A robot gripper carries its valves and plugs on a plate of 280 x 510 x 19 mm with 10 mm corners. Design the half of the hood that covers y below 0. The datum is the centre of the plate's underside.

- M6 threads in the plate's edges, 9 mm up: (±113, -255) and (±140, -77).
- More M6 threads at the same height, at (±140, 0) and (±140, -35), take a picker and must stay free.
- The robot flange is 125 mm across, and its top lies at z = 120. Its bolts are tightened from below, at z = 110.
- Valves reach z = 81, and a cable loop reaches z = 104 near (76, -168).
- Four plugs at x = -102, y = -173 to -230, must be reachable with the hood on. A 25 mm supply plug at (-112, -145) rises to z = 105, and its lead goes on upward.
- Slides 19 mm wide at x = ±77.5 move out past the plate's end, directly under it.
- It keeps off dust and knocks. 100 a year.

A large, light shell at 100 a year suits vacuum forming: ABS over one former, then trimmed on a router. Both halves together have about 0.29 m² of skin over a footprint of 0.15 m², so the sheet thins to about half. It takes 6 mm sheet to leave the drawn 3 mm on average, and the corners come out thinner. The skirt leans in by 1 degree so that the shell releases.

The skirt wraps the plate's edge down to 5 mm below its underside, and four M6 screws go through it. Between x = -100 and 100 the hem is cut back to z = 1, so the slides pass beneath.

From z = 54 the walls slope in to a roof at z = 119, just below the flange's top. Left flat, that roof would hide the flange bolts. A dish with its floor at z = 93 opens the space round them, and its 144 mm hole clears the flange.

A hatch is cut through the slope and roof above the plugs, from x = -126 to -74. It ends at y = -230, over the centre of the last plug, which is therefore harder to reach. The supply lead leaves through it too. It is an open hole, so dust can reach the plugs. Each flank also has half of a niche with a slotted window; the niche leaves the picker's threads free. The windows and the gap round the flange are open as well, so the hood keeps falling dust off the valves but does not shut dust out.

CAD program (FreeCAD, mm):

```python
"""Front hood."""

import math
import FreeCAD as App
import Part
from FreeCAD import Vector

CLEAR = {3: 3.4, 4: 4.5, 5: 5.5, 6: 6.6, 8: 9, 10: 11}
PLATE_B = 280
PLATE_L = 510
PLATE_T = 19
EDGE_Z = 9
END_SCREW_X = 113
SIDE_SCREW_Y = 77
HOOD_WALL, HOOD_HEM, HOOD_SHOULDER, HOOD_TOP, HOOD_SLOPE, HOOD_R, HOOD_EDGE, HOOD_SEAM = 3, -5, 54, 119, 48, 10, 8, 0.8
HOOD_DRAFT = math.radians(1)        # skirt and niches lean in
DISH_Z, DISH_FLOOR_R, DISH_TOP_R, DISH_HOLE, DISH_EDGE = 93, 93, 107, 144, 5
NICHE_X, NICHE_B, NICHE_R, NICHE_EDGE, NICHE_WINDOW, NICHE_WINDOW_Z = 131, 101, 6, 4, (55, 25), 45.5
HEM_NOTCH_B, HEM_NOTCH_Z = 200, 1                   # the slides move out under it
HATCH = [(-74, -230), (-74, -110), (-115, -75), (-126, -75), (-126, -198), (-113, -198), (-113, -230)]
HATCH_R = 5.5


def rounded(corners):
    """A closed wire through corners (x, y) or (x, y, radius)."""
    points = [Vector(c[0], c[1], 0) for c in corners]
    count = len(points)
    bends = []
    for i, corner in enumerate(corners):
        p = points[i]
        if len(corner) == 2:
            bends.append((p, None, p))
            continue
        radius = corner[2]
        a = (points[i - 1] - p).normalize()
        b = (points[(i + 1) % count] - p).normalize()
        half = a.getAngle(b) / 2
        reach = radius / math.tan(half)
        middle = p + (a + b).normalize() * (radius / math.sin(half) - radius)
        bends.append((p + a * reach, middle, p + b * reach))
    edges = []
    for i, (start, middle, end) in enumerate(bends):
        if middle is not None:
            edges.append(Part.Arc(start, middle, end).toShape())
        edges.append(Part.LineSegment(end, bends[(i + 1) % count][0]).toShape())
    return Part.Wire(edges)


def rounded_rectangle(width, length, radius, center):
    x, y = width / 2, length / 2
    wire = rounded([(-x, -y, radius), (x, -y, radius), (x, y, radius), (-x, y, radius)])
    return wire.translated(center)


def mouth_edges(before, tool, after):
    """Edges where the skin of the tool meets the skin of the body it cut."""
    skins = [Part.makeCompound(shape.Shells) for shape in (before, tool)]
    found = []
    for e in after.Edges:
        middle = Part.Vertex(e.valueAt((e.FirstParameter + e.LastParameter) / 2))
        if all(middle.distToShape(skin)[0] < 0.01 for skin in skins):
            found.append(e)
    return found


def hood_screws(side):
    """Mouth and outward direction of the four screws of one hood half."""
    return [(Vector(s * END_SCREW_X, side * PLATE_L / 2, EDGE_Z), Vector(0, side, 0)) for s in (-1, 1)] + \
           [(Vector(s * PLATE_B / 2, side * SIDE_SCREW_Y, EDGE_Z), Vector(s, 0, 0)) for s in (-1, 1)]


HOOD_LEAN = math.atan2(HOOD_SLOPE, HOOD_TOP - HOOD_SHOULDER)


def skirt_out(z):
    """How far the skirt's outer face stands off the top plate's edge."""
    return HOOD_WALL + (PLATE_T - z) * math.tan(HOOD_DRAFT)


def hood_body(inset):
    """Both halves as one solid; with inset, the room inside."""
    hem, shoulder, top = HOOD_HEM - 2 * inset, HOOD_SHOULDER - inset * math.tan((HOOD_LEAN + HOOD_DRAFT) / 2), HOOD_TOP - inset
    flare = (DISH_TOP_R - DISH_FLOOR_R) / (HOOD_TOP - DISH_Z)
    floor_r, floor_z, rise = DISH_FLOOR_R + inset * (math.hypot(1, flare) - flare), DISH_Z - inset, 40

    sections = []
    for z, out in ((hem, skirt_out(hem)), (shoulder, skirt_out(shoulder)), (top, skirt_out(shoulder) - (top - shoulder) * math.tan(HOOD_LEAN))):
        sections.append(rounded_rectangle(PLATE_B + 2 * (out - inset), PLATE_L + 2 * (out - inset), HOOD_R - inset, Vector(0, 0, z)))
    body = Part.makeLoft(sections, True, True)
    body = body.makeFillet(HOOD_EDGE - inset, [e for e in body.Edges
                                               if e.CenterOfMass.z > shoulder - 0.1 and e.BoundBox.ZLength < 0.1])

    profile = rounded([(0, floor_z), (floor_r, floor_z, DISH_EDGE + inset), (floor_r + flare * rise, floor_z + rise), (0, floor_z + rise)])
    profile = profile.rotated(Vector(0, 0, 0), Vector(1, 0, 0), 90)
    dish = Part.Face(profile).revolve(Vector(0, 0, 0), Vector(0, 0, 1), 360)
    dished = body.cut(dish)
    body = dished.makeFillet(DISH_EDGE - inset, mouth_edges(body, dish, dished))

    niches = []
    for s in (-1, 1):
        sections = []
        for height in (0, HOOD_TOP):
            grow = inset + HOOD_WALL - skirt_out(hem) + height * math.tan(HOOD_DRAFT)
            sections.append(rounded_rectangle(40 + 2 * grow, NICHE_B + 2 * grow, NICHE_R + grow,
                                              Vector(s * (NICHE_X + 20), 0, hem + height)))
        niches.append(Part.makeLoft(sections, True, True))
    niches = Part.makeCompound(niches)
    niched = body.cut(niches)
    return niched.makeFillet(NICHE_EDGE - inset, [e for e in mouth_edges(body, niches, niched)
                                                  if e.CenterOfMass.z > hem + 0.1])


def hatch_outline():
    return Part.Face(rounded([(x, y, HATCH_R) for x, y in HATCH]))


def niche_window():
    """The slot through both niches, along x."""
    length, height = NICHE_WINDOW
    r = height / 2
    y = length / 2 - r
    x, z = -PLATE_B, NICHE_WINDOW_Z
    slot = Part.Wire([
        Part.LineSegment(Vector(x, -y, z - r), Vector(x, y, z - r)).toShape(),
        Part.Arc(Vector(x, y, z - r), Vector(x, y + r, z), Vector(x, y, z + r)).toShape(),
        Part.LineSegment(Vector(x, y, z + r), Vector(x, -y, z + r)).toShape(),
        Part.Arc(Vector(x, -y, z + r), Vector(x, -y - r, z), Vector(x, -y, z - r)).toShape(),
    ])
    return Part.Face(slot).extrude(Vector(2 * PLATE_B, 0, 0))


def hood_half(side):
    hood = hood_body(0).cut(hood_body(HOOD_WALL))
    start = min(side * HOOD_SEAM / 2, side * (HOOD_SEAM / 2 + PLATE_L))
    hood = hood.common(Part.makeBox(2 * PLATE_B, PLATE_L, 4 * HOOD_TOP, Vector(-PLATE_B, start, -2 * HOOD_TOP)))
    hood = hood.cut(Part.makeCylinder(DISH_HOLE / 2, HOOD_TOP))
    # the niches stand on the top plate
    niche_b = NICHE_B + 8 * HOOD_WALL
    hood = hood.cut(Part.makeBox(PLATE_B, niche_b, 2 * PLATE_T, Vector(-PLATE_B / 2, -niche_b / 2, -PLATE_T)))
    hood = hood.cut(Part.makeBox(HEM_NOTCH_B, 2 * PLATE_L, PLATE_T, Vector(-HEM_NOTCH_B / 2, -PLATE_L, HEM_NOTCH_Z - PLATE_T)))
    hood = hood.cut(niche_window())
    for p, n in hood_screws(side):
        hood = hood.cut(Part.makeCylinder(CLEAR[6] / 2, 4 * HOOD_WALL, p - n * (2 * HOOD_WALL), n))
    return hood


hood = hood_half(-1)
hatch = hatch_outline().translated(Vector(0, 0, HOOD_SHOULDER)).extrude(Vector(0, 0, HOOD_TOP))
hood = hood.cut(hatch)      # over the plugs

result = hood.removeSplitter()
Part.show(result)
```
